A crossed-roller bearing, 70 × 100 × 13, carries a robot's wrist in the front of a fixed aluminium housing. We need the part that holds its outer ring in place and carries the grease seal ahead of it.

Datum: the outer ring's front face, which stands 0.2 mm proud of the housing. The housing is 128 mm across. It has six M4 threads on a 111 mm circle, at 30° and every 60° on. Six sunk M5 screws sit on a 115 mm circle, at 0° and every 60° on, and must be reachable with your part fitted.

The bearing's inner ring and an 80 mm collar turn inside. The seal is 80 × 88 × 4. The next turning part, 94 mm across, starts 25 mm ahead. The wrist tilts the bearing with up to 150 N m. The joint's fixed zero mark belongs on this part, at 270°, where the mark on the next turning part stands at zero. Solvent mist outside, grease inside; 300 pieces yearly.

The part must press on the outer ring only, hold a seal and let six screwdrivers pass. A flat ring turned from 6061 tube does all three. It is light and resists the booth's mist without paint.

It is 7 mm thick and 122 mm across. Only the face outside 90 mm diameter touches the bearing. Further in, the face is relieved by 0.8 mm, clear of the turning inner ring, and the 81 mm bore clears the collar. Because the bearing stands 0.2 mm proud, the screws clamp it before the ring can meet the housing.

The seal's seat opens to the front, 88 mm across and 4.5 mm deep. Six countersunk M4 screws keep the front flush. The tilting moment pulls the most loaded one with about 2 × 150/(6 × 0.0555) = 900 N.

Six notches of 5.5 mm radius leave the M5 heads open, so the housing can be taken off with this ring in place. A drilled dot on the front face is the zero mark.

CAD program (CadQuery, mm):

```python
"""Retainer."""

import math
import cadquery as cq

DRILL_DOT_D, DRILL_DOT_DEPTH, DOT_POINT = 3, 1, 118
LEAD_IN = 0.5

WRIST_CIRCLE = 57.5
AXIS_4_SEAL = (80, 88, 4)
RETAINER_R, RETAINER_T, RETAINER_NOTCH = 61, 7, 5.5
SCREW_CIRCLE, SCREW_D, SCREW_CLEARANCE = 55.5, 4, 4.5
CLAMPS_FROM = 45
SEAL_FLOOR = RETAINER_T - AXIS_4_SEAL[2] - 0.5


def retainer_section(seal, clamps_from, outside, c=LEAD_IN):
    """A ring that clamps a bearing's outer ring with its face z = 0, and holds a seal in its other face."""
    bore, seat = seal[0] / 2 + 0.5, seal[1] / 2
    return [
        (clamps_from, 0),
        (outside - c, 0),
        (outside, c),
        (outside, RETAINER_T - c),
        (outside - c, RETAINER_T),
        (seat + c, RETAINER_T),
        (seat, RETAINER_T - c),
        (seat, SEAL_FLOOR),
        (bore + c, SEAL_FLOOR),
        (bore, SEAL_FLOOR - c),
        (bore, 0.8 + c),
        (bore + c, 0.8),
        (clamps_from, 0.8),
    ]


RETAINER = retainer_section(AXIS_4_SEAL, CLAMPS_FROM, RETAINER_R)

part = cq.Workplane("XZ").polyline(RETAINER).close().revolve(360, (0, 0), (0, 1))

notches = (
    cq.Workplane("XY")
    .polarArray(WRIST_CIRCLE, 0, 360, 6)
    .circle(RETAINER_NOTCH)
    .extrude(RETAINER_T)
)
part = part.cut(notches)

part = (
    part.faces(">Z")
    .workplane(origin=(0, 0, RETAINER_T))
    .polarArray(SCREW_CIRCLE, 30, 360, 6)
    .cskHole(SCREW_CLEARANCE, 2 * 1.12 * SCREW_D, 90)
)

# A drilled dot. Each axis has a pair, one on each link, which line up at its zero
dot_r = DRILL_DOT_D / 2
dot_tip = DRILL_DOT_DEPTH + dot_r / math.tan(math.radians(DOT_POINT / 2))
zero_mark = (
    cq.Workplane("XZ", origin=(0, -48, RETAINER_T))
    .polyline([(0, 0), (dot_r, 0), (dot_r, -DRILL_DOT_DEPTH), (0, -dot_tip)])
    .close()
    .revolve(360, (0, 0), (0, 1))
)

result = part.cut(zero_mark)
```
